On the robot's wrist, a levelling rod hangs on a pin that passes through an aluminium wall. The wall is 37 mm thick and bored right through at 40 mm. The pin has a 60 mm flange against the outer face, and its 40 mm shank ends 1 mm short of the inner face, with an M12 thread in its end.

What's missing is the piece on the inner face that lets a screw pull the flange tight. The rod pulls about 4 kN, 35 mm outside the outer face, and more under hard braking, so the flange must never lift.

Room is short. A mounting plate leaves a 64 mm wide cut-out around the bore, and the robot's upper arm sweeps past 16 mm from the inner face. Nothing may stand in its way, screw head included. Quantity: 400 a year.

The bore runs right through, so a screw head alone has nothing to bear on. A thick disc has to bridge the 40 mm hole and press on the aluminium around it.

At 56 mm diameter it leaves 4 mm all round in the cut-out and bears on a ring from 40 to 55, about 1,100 mm². Even a 40 kN screw preload then puts only 36 MPa on the casting.

It is 10 mm thick. The M12 head is countersunk flush, its cone takes 6.7 mm, and 3.3 mm of straight hole remains below. The whole joint ends 10 mm from the wall, which leaves the passing arm 6 mm. Because the shank stops 1 mm short, the disc seats on the wall and not on the pin, so the screw clamps wall and flange together.

I turn it from C45 bar, drill and countersink it in a jig, and paint it with the seat and the countersink masked. Paint there would creep under load, and so short a screw would soon lose much of its pull. The wrist's casting is painted too, and its inner face is not machined, so the wall must be masked under the disc as well.

The model, in build123d:

```python
"""Pin washer."""

import math
from collections import namedtuple
from build123d import *

LEAD = 1
CLEAR = {3: 3.4, 4: 4.5, 5: 5.5, 6: 6.6, 8: 9, 10: 11, 12: 13.5, 16: 17.5, 20: 22, 24: 30}
PIN_SCREW = 12
PIN_WASHER_T = 10
X = Vector(1, 0, 0)
Z = Vector(0, 0, 1)


def closed(arcs):
    """A face from arcs (start, middle, end) or corners (point,), joined by straight lines."""
    edges = []
    for this, following in zip(arcs, arcs[1:] + arcs[:1]):
        if len(this) == 3:
            edges.append(Edge.make_three_point_arc(*this))
        if (following[0] - this[-1]).length > 1e-6:
            edges.append(Edge.make_line(this[-1], following[0]))
    face = Face(Wire(edges))
    return face if face.normal_at().Z > 0 else closed([arc[::-1] for arc in arcs[::-1]])


def outline(*corners):
    """A face through corners (u, v) or (u, v, radius)."""
    points, arcs = [Vector(*c[:2]) for c in corners], []
    for k, (corner, p) in enumerate(zip(corners, points)):
        if len(corner) < 3:
            arcs.append((p,))
            continue
        a, b = (points[k - 1] - p).normalized(), (points[(k + 1) % len(points)] - p).normalized()
        r, half = corner[2], math.acos(a.dot(b)) / 2
        arcs.append((p + a * (r / math.tan(half)), p + (a + b).normalized() * (r / math.sin(half) - r), p + b * (r / math.tan(half))))
    return closed(arcs)


def turned(*corners):
    """A solid about z from its half section (radius, z) or (radius, z, corner radius)."""
    return Solid.revolve(outline(*corners).moved(Rot(90, 0, 0)), 360, Axis.Z)


def facing(at, out, across=None):
    """The place whose z points along out."""
    out = Vector(out)
    return Plane(Vector(at), x_dir=across or (X if abs(out.X) < 1e-6 else Z.cross(out)), z_dir=out).location


Seat = namedtuple("Seat", "at out d depth core lead keep", defaults=(0, 0, 0))
Flat = namedtuple("Flat", "at out face depth")
Drill = namedtuple("Drill", "at out d depth tap thread ream sink", defaults=(0, 0, False, 0))


def countersunk(at, out, size, depth):
    """For ISO 10642."""
    return Drill(Vector(at), out, CLEAR[size], depth, sink=round(2.24 * size, 1))


def cutter(feature):
    if isinstance(feature, Flat):
        return Solid.extrude(feature.face, Z * feature.depth).moved(facing(feature.at, feature.out))
    r, deep = feature.d / 2, feature.depth
    if isinstance(feature, Seat) and feature.keep:
        k = feature.keep / 2
        mouth = [(k - feature.lead - 0.5, deep + 0.5), (k, deep - feature.lead)] if feature.lead else [(k, deep + 0.5)]
        return turned((k, 0), (r, 0), (r, deep + 0.5), *mouth).moved(facing(feature.at, feature.out))
    if isinstance(feature, Seat):
        mouth = [(r, deep - feature.lead), (r + feature.lead + 0.5, deep + 0.5), (0, deep + 0.5)] if feature.lead else [(r, deep), (0, deep)]
        return turned((0, 0), (r, 0), *mouth).moved(facing(feature.at, feature.out))
    deep += 2 * feature.ream
    wall = [(r, -feature.thread), (feature.tap / 2, -feature.thread), (feature.tap / 2, 0.5)] if feature.tap else [(r, 0.5)]
    if feature.sink:
        wall = [(r, r - feature.sink / 2), (feature.sink / 2 + 0.5, 0.5)]
    return turned((0, -deep - 0.6 * r), (r, -deep), *wall, (0, 0.5)).moved(facing(feature.at, feature.out))


def cut(*solids):
    """Takes the solids out of the part that is being built; those that lie apart go together."""
    left = [(solid, solid.bounding_box(optimal=False)) for solid in solids]
    while left:
        batch, rest = [], []
        for solid, box in left:
            (rest if any(box.overlaps(other) for _, other in batch) else batch).append((solid, box))
        add([solid for solid, _ in batch], mode=Mode.SUBTRACT)
        left = rest


def machine(*lists):
    """Takes milled and drilled features out of the part that is being built."""
    for features in lists:
        if all(isinstance(f, Drill) for f in features):
            add([cutter(f) for f in features], mode=Mode.SUBTRACT)
        else:
            cut(*map(cutter, features))


def section(*corners):
    points, out = [Vector(*c[:2]) for c in corners], []
    for k, (corner, p) in enumerate(zip(corners, points)):
        out += [p + (q - p).normalized() * corner[2] for q in (points[k - 1], points[(k + 1) % len(points)])] if len(corner) == 3 else [p]
    return [(round(p.X, 3), round(p.Y, 3)) for p in out]


def revolved(half_section, *features):
    with BuildPart() as part:
        with BuildSketch(Plane.XZ):
            add(outline(*half_section))
        revolve(axis=Axis.Z)
        machine(*features)
    return part.part


PIN_WASHER, PIN_WASHER_HOLES = section((0, 0), (28, 0, 0.5), (28, PIN_WASHER_T, LEAD), (0, PIN_WASHER_T)), [countersunk(Z * PIN_WASHER_T, Z, PIN_SCREW, PIN_WASHER_T + 1)]

result = revolved(PIN_WASHER, PIN_WASHER_HOLES)
```
